Floor and back of a 5 kg mains instrument; 250 a year. Millimetres: x from the centreline, y from the front face, z from the bench.

Front panel: back at y 12, M3 at x ±50, z 28/54. Cover: M3 at y 42/175/308, z 29.5, seating at x ±75.3; inside half-width 78.8, ceiling z 180.8, with an M3 down at (0, 293).

Floor, underside z 6: feet (±58, 36/308); cooler M3 (±50, 68/180), drawing room air between them; circuit board M3 (0/±61, 192/260), underside z 16; supply M3 (±36, 279/323).

Rear face y 338, openings at x, z: inlet 27.5 x 31.5 (48, 72); switch 13 x 19.3 (12, 72); D-sub 18.8 x 11 (-50, 72), posts 12.5 either side; round socket 16.2, flats 15 apart (-50, 122); M4 earth (-14, 72). The cooler's air leaves here too. A mains plug pushes 60 N.

Everything hangs on the floor and the back, so I fold both from one blank of 1.52 mm galvanised steel, laser-cut. At 250 a year that needs no tool, and bare zinc gives the earth stud good contact.

The front flange rises to z 62 for the panel's screws. The side flanges rise to z 40, with their outer faces at x ±75.3 where the cover seats. Holes of 4.2 mm take clinch nuts and standoffs, so the cover's and the board's screws need no loose nuts inside.

The rear panel is 156.6 mm wide, 0.5 mm clear of the cover on each side. A 24 mm tab folds forward from its top to meet the cover's screw, with relief slots beside the bend. Even without that tie, the plug's push gives 60 x 64.5 / (100 x 1.52² / 6) = 100 MPa over 100 mm of the floor bend, under yield.

Air enters through 30 floor slots of 4 x 32 mm and leaves through 24 in the rear.

CAD program (FreeCAD, mm):

```python
"""Chassis."""

import math

import FreeCAD as App
import Part
from FreeCAD import Vector


def grid(xs, ys):
    return [(x, y) for y in ys for x in xs]


def both(half, middle=0):
    return (middle - half, middle + half)


M3_CLEAR = 3.4
CLINCH_HOLE = 4.2
STUD_HOLE = 4
WIDTH = 160
TOP = 182
CORNER = 6
COVER_T = 1.21
DIMPLE_H = 3.5
DIMPLE_Z = 29.5
DIMPLE_YS = (42, 175, 308)
BEZEL_T = 12
DECK_SCREWS = grid([0], (52, 191, 293))
WELL_Y = 124
SHEET, BEND, FLOOR_Z = 1.52, 1.6, 6
FLOOR_HALF, SIDE_TOP, SIDE_YS, FRONT_TOP, REAR_Y, REAR_Z, REAR_PLAY = 70, 40, (18, 332), 62, 338, 14, 0.5
REAR_TAB, TAB_END, TAB_RELIEF = 24, 286, (2, 4)  # ties the rear panel's top to the cover
BEZEL_SCREWS = grid(both(50), (28, 54))
STAND_SCREWS = grid(both(50), both(56))
VENT, VENT_PITCH = (4, 32), 8
FLOOR_VENTS = grid([k * VENT_PITCH for k in range(-7, 8)], both(19, WELL_Y))
REAR_VENTS = grid([k * VENT_PITCH for k in range(-3, 9)], (115, 153))
CONTROL_Y = 226
CONTROL_SCREWS = grid((-61, 0, 61), both(34))
SUPPLY_Y = 301
SUPPLY_SCREWS = grid(both(36), both(22))
INLET_AT = (48, 72)
INLET_HOLE = (27.5, 31.5)
SWITCH_AT = (12, 72)
SWITCH_HOLE = (13, 19.3)
EARTH_AT = (-14, 72)
SERIAL_AT = (-50, 72)
SERIAL_HOLE = (18.8, 11)
SERIAL_POSTS = both(12.5)
SOCKET_AT = (-50, 122)
SOCKET_HOLE = 16.2
SOCKET_FLATS = 15
FLOOR_TOP = FLOOR_Z + SHEET
SIDE_X = WIDTH / 2 - COVER_T - DIMPLE_H
CEILING = TOP - COVER_T
REAR_HALF, REAR_TOP = WIDTH / 2 - COVER_T - REAR_PLAY, CEILING - REAR_PLAY


def bent_section(*middle_line):
    """The sheet's section about its middle line, whose square bends all turn the same way."""
    middle_r = BEND + SHEET / 2
    ways = [(b - a).normalize() for a, b in zip(middle_line, middle_line[1:])]
    sides, starts, ends = [], [], []
    for r in (BEND, BEND + SHEET):
        edges = []
        at = middle_line[0] + ways[1] * (middle_r - r)
        starts.append(at)
        for corner, u, v in zip(middle_line[1:-1], ways, ways[1:]):
            centre = corner + (v - u) * middle_r
            first, last = centre - v * r, centre + u * r
            edges.append(Part.LineSegment(at, first).toShape())
            edges.append(Part.Arc(first, centre + (u - v) * (r / math.sqrt(2)), last).toShape())
            at = last
        end = middle_line[-1] - ways[-2] * (middle_r - r)
        edges.append(Part.LineSegment(at, end).toShape())
        ends.append(end)
        sides.append(edges)
    inner, outer = sides
    end_edge = Part.LineSegment(ends[0], ends[1]).toShape()
    start_edge = Part.LineSegment(starts[1], starts[0]).toShape()
    return Part.Face(Part.Wire([*inner, end_edge, *reversed(outer), start_edge]))


def vent(x, y, height):
    r, half = VENT[0] / 2, (VENT[1] - VENT[0]) / 2
    a, b = Vector(x + r, y - half, 0), Vector(x + r, y + half, 0)
    c, d = Vector(x - r, y + half, 0), Vector(x - r, y - half, 0)
    outline = Part.Wire([
        Part.LineSegment(a, b).toShape(),
        Part.Arc(b, Vector(x, y + half + r, 0), c).toShape(),
        Part.LineSegment(c, d).toShape(),
        Part.Arc(d, Vector(x, y - half - r, 0), a).toShape(),
    ])
    return Part.Face(outline).extrude(Vector(0, 0, height))


def floor_holes():
    holes = [vent(x, y, FLOOR_TOP) for x, y in FLOOR_VENTS]
    for x, y in [(x, WELL_Y + y) for x, y in STAND_SCREWS] + [(x, SUPPLY_Y + y) for x, y in SUPPLY_SCREWS]:
        holes.append(Part.makeCylinder(M3_CLEAR / 2, FLOOR_TOP, Vector(x, y, 0)))
    for x, y in CONTROL_SCREWS:
        holes.append(Part.makeCylinder(CLINCH_HOLE / 2, FLOOR_TOP, Vector(x, CONTROL_Y + y, 0)))
    return holes


def socket_hole():
    """Its two flats keep the round socket from turning with its plug."""
    x, y = SOCKET_AT
    hole = Part.makeCylinder(SOCKET_HOLE / 2, SHEET, Vector(x, y, 0))
    flats = Part.makeBox(SOCKET_FLATS, 2 * SOCKET_HOLE, SHEET, Vector(x - SOCKET_FLATS / 2, y - SOCKET_HOLE, 0))
    return hole.common(flats)


def rear_panel():
    """Drawn flat, then stood up with its outer face at the rear."""
    panel = Part.makeBox(2 * REAR_HALF, REAR_TOP - REAR_Z, SHEET, Vector(-REAR_HALF, REAR_Z, 0))
    panel = panel.makeFillet(CORNER - COVER_T, [e for e in panel.Edges if e.BoundBox.ZLength > SHEET / 2])
    relief = REAR_TAB + 2 * TAB_RELIEF[0]
    holes = [Part.makeBox(relief, 2 * TAB_RELIEF[1], SHEET, Vector(-relief / 2, REAR_TOP - TAB_RELIEF[1], 0))]
    holes += [vent(x, y, SHEET) for x, y in REAR_VENTS]
    for (x, y), (w, h) in ((INLET_AT, INLET_HOLE), (SWITCH_AT, SWITCH_HOLE), (SERIAL_AT, SERIAL_HOLE)):
        holes.append(Part.makeBox(w, h, SHEET, Vector(x - w / 2, y - h / 2, 0)))
    holes.append(socket_hole())
    for (x, y), d in ((EARTH_AT, STUD_HOLE), *[((SERIAL_AT[0] + x, SERIAL_AT[1]), 3.1) for x in SERIAL_POSTS]):
        holes.append(Part.makeCylinder(d / 2, SHEET, Vector(x, y, 0)))
    panel = panel.cut(Part.makeCompound(holes))
    panel.Placement = App.Placement(Vector(0, REAR_Y, 0), App.Rotation(Vector(1, 0, 0), 90))
    return panel


floor, side, front, rear = FLOOR_Z + SHEET / 2, SIDE_X - SHEET / 2, BEZEL_T + SHEET / 2, REAR_Y - SHEET / 2
tab = CEILING - SHEET / 2

floor_sheet = bent_section(
    Vector(-FLOOR_HALF, front, FRONT_TOP),
    Vector(-FLOOR_HALF, front, floor),
    Vector(-FLOOR_HALF, rear, floor),
    Vector(-FLOOR_HALF, rear, REAR_Z),
).extrude(Vector(2 * FLOOR_HALF, 0, 0))
side_sheet = bent_section(
    Vector(-side, SIDE_YS[0], SIDE_TOP),
    Vector(-side, SIDE_YS[0], floor),
    Vector(side, SIDE_YS[0], floor),
    Vector(side, SIDE_YS[0], SIDE_TOP),
).extrude(Vector(0, SIDE_YS[1] - SIDE_YS[0], 0))
tab_sheet = bent_section(
    Vector(-REAR_TAB / 2, rear, REAR_TOP - 2 * TAB_RELIEF[1]),
    Vector(-REAR_TAB / 2, rear, tab),
    Vector(-REAR_TAB / 2, TAB_END, tab),
).extrude(Vector(REAR_TAB, 0, 0))
chassis = floor_sheet.multiFuse([side_sheet, rear_panel(), tab_sheet]).removeSplitter()

holes = [Part.makeCylinder(CLINCH_HOLE / 2, SHEET, Vector(*DECK_SCREWS[2], CEILING - SHEET))]
holes += floor_holes()
for x, z in BEZEL_SCREWS:
    holes.append(Part.makeCylinder(M3_CLEAR / 2, SHEET, Vector(x, BEZEL_T, z), Vector(0, 1, 0)))
for y in DIMPLE_YS:
    holes.append(Part.makeCylinder(CLINCH_HOLE / 2, 2 * SIDE_X, Vector(-SIDE_X, y, DIMPLE_Z), Vector(1, 0, 0)))
chassis = chassis.cut(Part.makeCompound(holes))

result = chassis
Part.show(result)
```
